This part joins a lifting handle, two guard rods and a tether to the crown of an ROV's hull. The datum is the hull's axis. The hull is PVC-U, 105 mm across, with a 3 mm dowel standing 3 mm out of its crown.

The handle is a PVC-U bar 10 mm thick that runs fore and aft over the crown. From below it has a notch 10.1 mm wide, up to 63 mm above the axis, into which the part goes. A 10 mm rod leads off to each side at 70 mm; one M5 stud joins both rods through part and handle.

Hoisting puts 490 N upward on it. The tether's grip is tied to it with 4 mm cord and can pull 980 N aft. Fresh and sea water; 200 a year.

Cement must carry these loads into the hull, so the saddle is PVC-U and spreads over the crown. It is milled from 12 mm plate and faced to 10 mm: the handle's notch is only 10.1 mm wide, and plate sold as 10 mm can be some 0.4 mm over.

Its foot wraps the hull 53 degrees to each side. That gives about 970 mm² of cement, so the tether's 980 N makes 1.0 MPa of shear. Peeling adds to it, and the handle helps against that. The flanks sweep down in an arc to a thin edge. A hole in the foot drops over the dowel, which places the saddle while the cement cures.

Above, it is 36 mm wide, with flat sides for the rods' ends and a 5.5 mm cross hole for the stud. A slot 10.1 mm wide comes down to 61 mm and takes the handle. The handle's notch ends at 63, so the two never touch in height and each can sit on the hull.

Two 4.5 mm holes, 12 mm off centre and 61 up, take the cord.

The model, in CadQuery:

```python
"""Saddle. The origin lies on the hull's axis, y runs up and z along the hull.

HULL_Z, ROD_Z and HALVING_Z are heights over the ROV's foot, 120 below that axis.
"""

import cadquery as cq

BOND = 0.05  # line of solvent cement
CLEAR = {2: 2.2, 2.5: 2.7, 3: 3.4, 5: 5.5}  # clearance holes
HULL_Z, HULL_D = 120, 105
DOWEL_HOLE = 3.1
DOWEL_DEPTH = 4
ROD_D = 10
ROD_Z = 190
SADDLE_T, SADDLE_W, SADDLE_HOLE, SADDLE_HOLE_AT = 10, 36, 4.5, (12, 61)
SADDLE_FLANK = [(43, 32), (34, 51), (SADDLE_W / 2, 64)]
HANDLE_T = 10
HALVING_Z, HALVING_GAP, HALVING_R = 182, 2, 1.6  # halving joint of handle and saddles


def both_ways(half):
    """Corners of one half, followed by their mirror images."""
    return half + [(-c[0], *c[1:]) for c in reversed(half)]


top, floor, slot = ROD_Z + ROD_D / 2 - HULL_Z, HALVING_Z - HALVING_GAP / 2 - HULL_Z, HANDLE_T / 2 + BOND
corners = [cq.Vector(x, y, 0) for x, y in both_ways([SADDLE_FLANK[-1], (slot, floor)])]

saddle = (
    cq.Workplane("XY", origin=(0, 0, -SADDLE_T / 2))
    .moveTo(0, floor)
    .lineTo(slot, floor)
    .lineTo(slot, top)
    .lineTo(SADDLE_W / 2, top)
    .lineTo(*SADDLE_FLANK[2])
    .threePointArc(SADDLE_FLANK[1], SADDLE_FLANK[0])
    .lineTo(0, 0)
    .mirrorY()
    .extrude(SADDLE_T)
    .edges("|Z")
    .filter(lambda e: any((e.Center() - at).Length < 0.01 for at in corners))
    .fillet(HALVING_R)
    .pushPoints([(0, 0)])
    .circle(HULL_D / 2 + BOND)
    .cutThruAll()
    .pushPoints(both_ways([SADDLE_HOLE_AT]))
    .circle(SADDLE_HOLE / 2)
    .cutThruAll()
)

rod_hole = (
    cq.Workplane("YZ", origin=(-SADDLE_W / 2, ROD_Z - HULL_Z, 0))
    .circle(CLEAR[5] / 2)
    .extrude(SADDLE_W)
)

# Half of a dowel's room, to each side of the hull's surface
dowel_hole = (
    cq.Workplane("XZ", origin=(0, HULL_D / 2 + DOWEL_DEPTH, 0))
    .circle(DOWEL_HOLE / 2)
    .extrude(2 * DOWEL_DEPTH)
)

result = saddle.cut(rod_hole).cut(dowel_hole)
```
